Between a robot's forearm and its elbow bearing sits a ring that keeps them apart and gives a lip seal its running surface.

Requirements, measured from the forearm's seat face:
- It slides on a ground shaft of 99.98 mm.
- The bearing's inner ring begins at 20 mm.
- A 110 × 130 × 8 mm lip seal sits from 7 to 15 mm, already in its housing when the ring is pushed in, bearing end first.
- Screws clamp shaft, rings and forearm together with about 200 kN, all of which passes through this part.
- Slow swinging motion, grease inside, cardboard dust outside.
- 500 a year.

Two things work against each other here: the seal wants a gentle lead-in, and the clamping force wants a broad end face. The wall is only 5 mm, between a bore of 100.04 mm and a seal surface of 109.98 mm.

At the bearing end, a cone 5 mm long takes the outside down by 5 mm, so the seal's lip rides up without being cut. That leaves an end face about 2 mm wide, or 640 mm². Under 200 kN it sees 200,000 / 640 = 310 MPa. Mild steel would yield, so the ring is 42CrMo4.

It is turned from hollow bar, which wastes little, then ground and blackened. The full diameter runs from 0.5 to 15 mm and so covers the whole seal. The length is 20 mm, and small chamfers break the bore's edges.

The part in CadQuery (millimetres):

```python
"""Elbow collar.

Z points toward the bearing and starts at the forearm's middle plane, so the forearm's seat face lies at z = 98.
"""

import cadquery as cq

FOREARM_Y = -45
GROUND_PLAY, PILOT_PLAY = 0.02, 0.04  # of ground journals, and of small pilots

bore = 100
seal_bore = 110
LONG_LEAD = (2.5, 5)
ARM_FORK_FACES = (-204, 160)
ELBOW_SEAT = 98

ARM_BEARING_DEPTH = 41  # of both shoulders in the fork

LEFT_CUP = abs(ARM_FORK_FACES[0] - FOREARM_Y) - ARM_BEARING_DEPTH
z0 = ELBOW_SEAT
z1 = LEFT_CUP
inner_lead = 0.5

inner, land = (bore + PILOT_PLAY) / 2, (seal_bore - GROUND_PLAY) / 2
height, length = LONG_LEAD

spacer = (
    cq.Workplane("XZ")
    .polyline([
        (inner, z0 + 0.5),
        (inner + 0.5, z0),
        (land - inner_lead, z0),
        (land, z0 + inner_lead),
        (land, z1 - length),
        (land - height, z1),
        (inner + 0.5, z1),
        (inner, z1 - 0.5),
    ])
    .close()
    .revolve(360, (0, 0, 0), (0, 1, 0))
)

result = spacer
```
